- Holds four powder hoses, with their air tubes and cables, clear of a machine column on its door side.
- Datum: x from the column centre, y from the base front, z from the floor.
- Mounting face: x = −110, on the side away from the door. M6 threads at y = 364 and 394, z = 1,776 and 1,806; and at y = 464, z = 1,764 and 1,806.
- The column fills x = ±110 back to y = 515.
- The open door stands at x = 122 to 132 and reaches back to y = 625 over the full height.
- Hoses are tied at separate points between x = 340 and 490, near y = 695.
- Load: 100 N downwards at the outermost hose.
- Powder dust; wiped clean.
- Build rate: 60 a year.

The mounting is on one side and the hoses on the other, so the arm has to pass behind both the column and the open door. A single bar with two bends does this. It leaves the mounting face behind the column, crosses diagonally about 15 mm clear of the door's edge, and ends parallel to the column's rear.

The load mainly twists the bar where it leaves the mounting pad: 100 N x 593 mm = 59 N m. A 12.7 x 50 mm section sees 59,300 / (0.28 x 50 x 12.7²) = 26 MPa. I use 5052-H32 aluminium, which folds well at this thickness on a 26 mm inside radius.

The pad is widened to 68 mm to take all six screws. Four 26 x 14 mm slots at 41 mm pitch hold the ties, one for each hose.

CAD program (OpenSCAD, mm):

```openscad
// Hose arm. x and y are as in the brief; z = 0 is the bar's upper edge, 1,812 above the floor.

$fn = 96;
eps = 0.01;

ARM_T = 12.7;
CLEAR_6 = 6.6;  // clearance hole
COLUMN_W = 220;
RAIL_SCREW_ZS = [452, 1108, 1764, 2420];
RIB_ZS = [1128, 1832];
// the column's groups of four screws: y, and how far below each height in RIB_ZS
GROUP_YS = [364, 394];
GROUP_DROPS = [26, 56];
WEIGHT_RAIL_Y = 464;
ARM_H = 50;
ARM_TOP = 1812;
ARM_BEND_Y = 546;
ARM_KNEE = [243, 690];
ARM_TIP_X = 515;
ARM_SLOTS = 4;
ARM_SLOT_PITCH = 41;
ARM_SLOT = [26, 14];
ARM_SLOT_LEAN = 20;
ARM_R = 26;
ARM_PAD_YS = [349, 480];
ARM_PAD_ZS = [-62, 6];
ARM_RAIL_ZS = [RAIL_SCREW_ZS[2], RIB_ZS[1] - GROUP_DROPS[0]];
TIP_FILLET = 4;
PAD_FILLET = 2.5;

ARM_SCREWS = [for (y = GROUP_YS, drop = GROUP_DROPS) [y, RIB_ZS[1] - drop]];
ARM_RAIL_SCREWS = [for (z = ARM_RAIL_ZS) [WEIGHT_RAIL_Y, z]];

x = -COLUMN_W / 2;
over = 100;  // how far the profiles run past the arm's ends

// The area inside the bends, bounded by the sheet's inner face.
module inside() {
    polygon([
        [x, ARM_PAD_YS[0] - over],
        [x, ARM_BEND_Y],
        ARM_KNEE,
        [ARM_TIP_X + over, ARM_KNEE[1]],
        [ARM_TIP_X + over, ARM_PAD_YS[0] - over]
    ]);
}

// The section of the folded sheet, seen from above; ARM_R is the inside radius.
module folded() {
    difference() {
        offset(r = ARM_R + ARM_T) offset(delta = -ARM_R) inside();
        offset(r = ARM_R) offset(delta = -ARM_R) inside();
    }
}

// The bar and its taller pad, seen from the side: y across, z up.
module side_profile() {
    offset(r = -PAD_FILLET) offset(delta = PAD_FILLET)
        offset(r = PAD_FILLET) offset(delta = -PAD_FILLET)
            union() {
                translate([ARM_PAD_YS[0], ARM_PAD_ZS[0]])
                    square([ARM_PAD_YS[1] - ARM_PAD_YS[0], ARM_PAD_ZS[1] - ARM_PAD_ZS[0]]);
                translate([ARM_PAD_YS[0] + over, -ARM_H])
                    square([ARM_KNEE[1] - ARM_PAD_YS[0], ARM_H]);
            }
}

// Cuts a front-view sketch (x across, z up) through the arm's outer length.
module front_cut() {
    translate([0, ARM_KNEE[1] + ARM_T + eps, 0])
        rotate([90, 0, 0])
            linear_extrude(ARM_T + 2 * eps) children();
}

module tip_corner() {
    difference() {
        square(TIP_FILLET + eps);
        circle(TIP_FILLET);
    }
}

module slot(size) {
    hull()
        for (side = [-1, 1])
            translate([side * (size[0] - size[1]) / 2, 0]) circle(d = size[1]);
}

difference() {
    intersection() {
        translate([0, 0, ARM_PAD_ZS[0] - eps])
            linear_extrude(ARM_PAD_ZS[1] - ARM_PAD_ZS[0] + 2 * eps) folded();
        translate([x - ARM_T - 1, 0, 0])
            rotate([90, 0, 90])
                linear_extrude(ARM_TIP_X - x + ARM_T + 1) side_profile();
    }

    front_cut() {
        translate([ARM_TIP_X - TIP_FILLET, -TIP_FILLET]) tip_corner();
        translate([ARM_TIP_X - TIP_FILLET, TIP_FILLET - ARM_H]) mirror([0, 1]) tip_corner();
    }

    for (p = concat(ARM_SCREWS, ARM_RAIL_SCREWS))
        translate([x - ARM_T - 1, p[0], p[1] - ARM_TOP])
            rotate([0, 90, 0]) cylinder(d = CLEAR_6, h = ARM_T + 2);

    // the hoses are tied here
    front_cut()
        for (k = [0 : ARM_SLOTS - 1])
            translate([ARM_TIP_X - ARM_SLOT_PITCH * (k + 1) + 3, -ARM_H / 2])
                rotate(90 - ARM_SLOT_LEAN) slot(ARM_SLOT);
}
```
